- Ties one of a bowl feeder's four rubber mounts to the customer's bench, which takes M6 screws driven from above.
- Datum: the mount's upright axis, 190 mm from the machine's axis. The mount is 30 mm in diameter, with an M8 thread 7 mm deep in the centre of its underside.
- The machine's base overhangs to 30 mm outward of the datum. The bench screws must stand clear of it, and their distance should be adjustable.
- Nothing may reach more than 90 mm outward, where the bowl's pan ends overhead.
- Load with a full bowl: 70 kg × 9.81 / 4 = 172 N straight down, plus slight vibration.
- Indoors, dry, 0–40 °C.
- 480 a year.

The plate lies flat on the bench, so the 172 N passes straight through it, at 172 / 707 = 0.24 N/mm² under the mount. Mild steel sheet of 3.04 mm is ample. It is laser cut, welds readily and is painted.

An 8.1 mm hole takes an M8 × 9 weld stud, plug welded from below so that the face under the mount stays flat. The stud fills the hole down to the underside, so the weld stands proud there and must be ground flush before painting, or the plate would rock on the bench. The stud stands 6 mm above the plate and can't bottom in the 7 mm thread.

The slot is 7 mm wide for M6. It lets the screw stand 35 to 65 mm from the mount's axis, about 5 mm or more outside the base's rim, where a straight key reaches it.

The heel's 20 mm radius passes the mount by 5 mm all round. The tip's 12 mm radius leaves 8.5 mm of steel beside the slot. Straight flanks join the two, and the tip ends 77 mm out, inside the 90 allowed.

The part in CadQuery (millimetres):

```python
"""Foot plate."""

import math
import cadquery as cq

PLATE = 3.04
FOOT_HEEL_R, FOOT_TIP_R = 20, 12
FOOT_SLOT_AT, FOOT_SLOT_LENGTH, FOOT_SLOT_W = 50, 30, 7  # for M6 bench screws


def polar(r, angle, centre=(0, 0)):
    return (centre[0] + r * math.cos(math.radians(angle)), centre[1] + r * math.sin(math.radians(angle)))


tip = FOOT_SLOT_AT + FOOT_SLOT_LENGTH / 2
flank = math.degrees(math.acos((FOOT_HEEL_R - FOOT_TIP_R) / tip))
foot = (
    cq.Workplane("XY")
    .moveTo(*polar(FOOT_HEEL_R, -flank))
    .lineTo(*polar(FOOT_TIP_R, -flank, (tip, 0)))
    .threePointArc((tip + FOOT_TIP_R, 0), polar(FOOT_TIP_R, flank, (tip, 0)))
    .lineTo(*polar(FOOT_HEEL_R, flank))
    .threePointArc((-FOOT_HEEL_R, 0), polar(FOOT_HEEL_R, -flank))
    .close()
    .pushPoints([(FOOT_SLOT_AT, 0)])
    .slot2D(FOOT_SLOT_LENGTH + FOOT_SLOT_W, FOOT_SLOT_W)
    .pushPoints([(0, 0)])
    .circle(8.1 / 2)  # the stud is plug welded from below
    .extrude(PLATE)
)

result = foot
```
